- A red marking on the right front corner of a patrol robot, to be seen from ahead and from the side.
- It lies on the painted body shell. Datum: midline, front axle and ground.
- The shell's front face is about 185 ahead of the axle, and its side about 358 from the midline. The corner radius is about 116, and both faces lean in by roughly 3 degrees.
- The shell's lower edge is at 608. Its upper crease starts to round over near 640 in front.
- Inboard of 160 from the midline, the nose housing is in the way.
- Nothing may show on the surface to hold it, and the shell must not be drilled.
- Years of sun, rain and washing. 100 a year.

The colour has to last outdoors, so I use red acrylic, coloured right through. It stands sunlight well, and a scratch stays red.

The strip is 2 mm thick and 33 high, from 609 to 642. That keeps its lower edge 1 mm above the shell's, where it can't catch when the shell is lifted.

It starts 164 from the midline, clear of the nose housing, and runs round the corner to 45 ahead of the axle. That makes about 280 mm, with a straight piece on each face, so it shows from both directions.

A flat strip bent by hand would not lie down, because the corner is curved and leaning, and the top edge meets the start of the crease. So the sheet is heated and formed to the shell's own surface, then trimmed. Thin acrylic tape holds it without holes. Formed to shape, it doesn't pull at the tape.

CAD program (CadQuery, mm):

```python
"""Strip right."""

from math import atan, atan2, cos, hypot, pi, sin, tan
import cadquery as cq

BOND = 0.15
DECK_Z, DECK_SLOPE = 724, 5  # the bonnet over the front axle, and its rise
DECK = cq.Location((0, 0, DECK_Z), (1, 0, 0), DECK_SLOPE)
SHELL_ROWS = [  # height on DECK, left half of the outline, corner radii
    (-220, [(365, -212), (365, 480), (360, 859)], (122, 400, 122)),
    (-62, [(357, -190), (357, 480), (342, 847)], (115, 400, 115)),
    (0, [(305, -98), (305, 400), (285, 750)], (70, 400, 50))]
STRIP_Z, STRIP_H, STRIP_X, STRIP_END, STRIP_T = 609, 33, 164, -45, 2
BACK_X, BACK_Y = 100, 0  # the body's front corner is built out to these planes


def both(half):
    """A symmetric outline from its left half, which runs from the front or bottom."""
    return [*half, *((-x, y) for x, y in reversed(half))]


def tier(rows, k, wall):
    """Row k of a faceted body, drawn in by wall: three poles for each round corner, and the angle of the crease there."""
    z, corners, radii = rows[k]
    count, last = len(corners), len(rows) - 1
    middle = lambda i, j: (cq.Vector(*rows[i][1][j]) + cq.Vector(*rows[i][1][(j + 1) % count])) * 0.5
    ways = [(cq.Vector(*corners[(j + 1) % count]) - cq.Vector(*corners[j])).normalized() for j in range(count)]
    normals = [w.cross(cq.Vector(0, 0, 1)) for w in ways]
    slopes = [[n.dot(middle(i, j) - middle(k, j)) / (rows[i][0] - z) for i in (k - 1, k + 1) if 0 <= i <= last] for j, n in enumerate(normals)]
    drop = abs(wall) if k == 0 else wall if k == last else wall * sum(hypot(1, b) - hypot(1, a) for a, b in slopes) / sum(a - b for a, b in slopes)
    insets = [sum(wall * hypot(1, v) + v * drop for v in s) / len(s) for s in slopes]
    poles = []
    for j, (x, y) in enumerate(corners):
        a, b, u, v = normals[j - 1], normals[j], insets[j - 1], insets[j]
        angle = atan2(a.cross(b).z, a.dot(b))
        corner = cq.Vector(x - (u * b.y - v * a.y) / sin(angle), y - (v * a.x - u * b.x) / sin(angle), z - drop)
        leg = radii[j] * abs(tan(angle / 2)) - (u + v) / 2 * tan(angle / 2)
        poles += [corner - ways[j - 1] * leg, corner, corner + ways[j] * leg]
    return poles, sum(atan(s[0]) - (-pi / 2 if k == last else atan(s[-1])) for s in slopes) / count


def toward(level, other, length):
    """The poles of a level, moved a length toward another level."""
    share = length * len(level) / sum((q - p).Length for p, q in zip(level, other))
    return [p + (q - p) * share for p, q in zip(level, other)]


def conic(a, b, c, weight, t):
    """The point at t on the conic from a to c with its middle pole at b."""
    u, v, w = (1 - t) ** 2, 2 * t * (1 - t) * weight, t ** 2
    return (a * u + b * v + c * w) * (1 / (u + v + w))


def outline(poles):
    """The front corner of a level: its three poles, between the ends of the straight runs, and the back corner."""
    a, b, c = poles[:3]
    return [cq.Vector(BACK_X, a.y, a.z), a, b, c, cq.Vector(c.x, BACK_Y, c.z), cq.Vector(BACK_X, BACK_Y, a.z)]


def arc(points):
    """The round front corner, a quarter circle."""
    return cq.Edge.makeThreePointArc(points[1], conic(*points[1:4], cos(pi / 4), 0.5), points[3])


def section(points):
    """The closed wire of an outline."""
    line = cq.Edge.makeLine
    return cq.Wire.assembleEdges([
        line(points[0], points[1]),
        arc(points),
        line(points[3], points[4]),
        line(points[4], points[5]),
        line(points[5], points[0])])


def upper_body(wall=0, crease=16):
    """The front corner of the upper body up to its blended crease, drawn in by wall."""
    rows = [(z, both(half), (*r, *reversed(r))) for z, half, r in SHELL_ROWS]
    (bottom, _), (waist, angle), (top, _) = [tier(rows, k, wall) for k in range(len(rows))]
    leg = crease * abs(tan(angle / 2)) - wall * tan(angle / 2)
    low, before, middle, after = [outline(p) for p in (bottom, toward(waist, bottom, leg), waist, toward(waist, top, leg))]

    # the flat sides and the round corner below the crease
    faces = [cq.Face.makeFromWires(section(low)), cq.Face.makeFromWires(section(before))]
    faces.append(cq.Face.makeRuledSurface(arc(low), arc(before)))
    for i, j in ((0, 1), (3, 4), (4, 5), (5, 0)):
        faces.append(cq.Face.makeFromWires(cq.Wire.makePolygon([low[i], low[j], before[j], before[i]], close=True)))
    sides = cq.Solid.makeSolid(cq.Shell.makeShell(faces))

    # the blended crease
    steps = 12
    bend = [[conic(a, b, c, cos(angle / 2), i / steps) for a, b, c in zip(before, middle, after)] for i in range(steps + 1)]
    blend = cq.Solid.makeLoft([section(points) for points in bend])

    return cq.Workplane(obj=sides.moved(DECK)).union(cq.Workplane(obj=blend.moved(DECK)), clean=False, tol=1e-4)


side = -1

space = (
    cq.Workplane("XY", origin=(STRIP_X, -999, STRIP_Z))
    .box(999 - STRIP_X, STRIP_END + 999, STRIP_H, centered=False)
)
part = (
    upper_body(-STRIP_T - BOND / 2)
    .intersect(space, clean=False)
    .cut(upper_body(-BOND / 2), clean=False)
)
if side < 0:
    part = part.mirror("YZ")

result = part
```
